A cylinder cap is held down by four M6 studs, and their nuts must lie below the cap's surface. Design that nut.

- It sits in a counterbore 10.5 mm in diameter and 16.5 mm deep, in aluminium, with a 6.6 mm hole in the floor.
- The stud stands 9.5 mm above that floor.
- It is tightened from above with a standard 6 mm hexagon key to 6 N m, which gives about 5 kN.
- Nothing may project from the counterbore.
- The cap lives in a dusty welding cell and is opened now and then for new seals.
- 4,800 a year are needed.

A spanner can't reach an ordinary nut in a 10.5 mm hole, so the drive goes inside: a sleeve with thread below and a hexagon socket above.

It is turned from 10 mm bright bar in 11SMnPb30, which cuts cleanly: drilled, tapped and parted off, then broached and zinc plated. The length of 16 mm leaves it 0.5 mm under the surface.

The lower 10 mm is threaded and takes all 9.5 mm of the stud. The socket is 5 mm deep and 6.1 mm across flats, so a 6 mm key still enters after plating. A round relief runs 1 mm deeper and gives the broach's chips somewhere to go. At the hexagon's corners 1.5 mm of wall remains.

The end face bears on about 35 mm² around the floor hole, or 142 MPa at 5 kN, which 6061-T6 class aluminium carries.

The model, in CadQuery:

```python
"""Sleeve nut."""

import math
import cadquery as cq

LEAD = 0.3  # chamfer at the mouth of a hole
TIE_THREAD_D = 6
NUT_D, NUT_L, NUT_SOCKET, NUT_RELIEF = 10, 16, 5, 6  # sleeve nut, thread-locked at 6 N m
NUT_HEX = 6.1  # socket for a 6 mm key, ISO 2936; once plated it lies within the 6.02 to 6.14 of ISO 4762

top = cq.Workplane("XY", origin=(0, 0, NUT_L))
socket = top.polygon(6, NUT_HEX / math.cos(math.pi / 6)).extrude(-NUT_SOCKET)
relief = top.circle(NUT_HEX / 2).extrude(-NUT_RELIEF)

nut = (
    cq.Workplane("XY")
    .circle(NUT_D / 2)
    .extrude(NUT_L)
    .edges("%CIRCLE")
    .chamfer(LEAD)
    .faces("<Z")
    .workplane()
    .cskHole(TIE_THREAD_D, TIE_THREAD_D + 2 * LEAD, 90)
    .cut(socket)
    .cut(relief)
)

result = nut
```
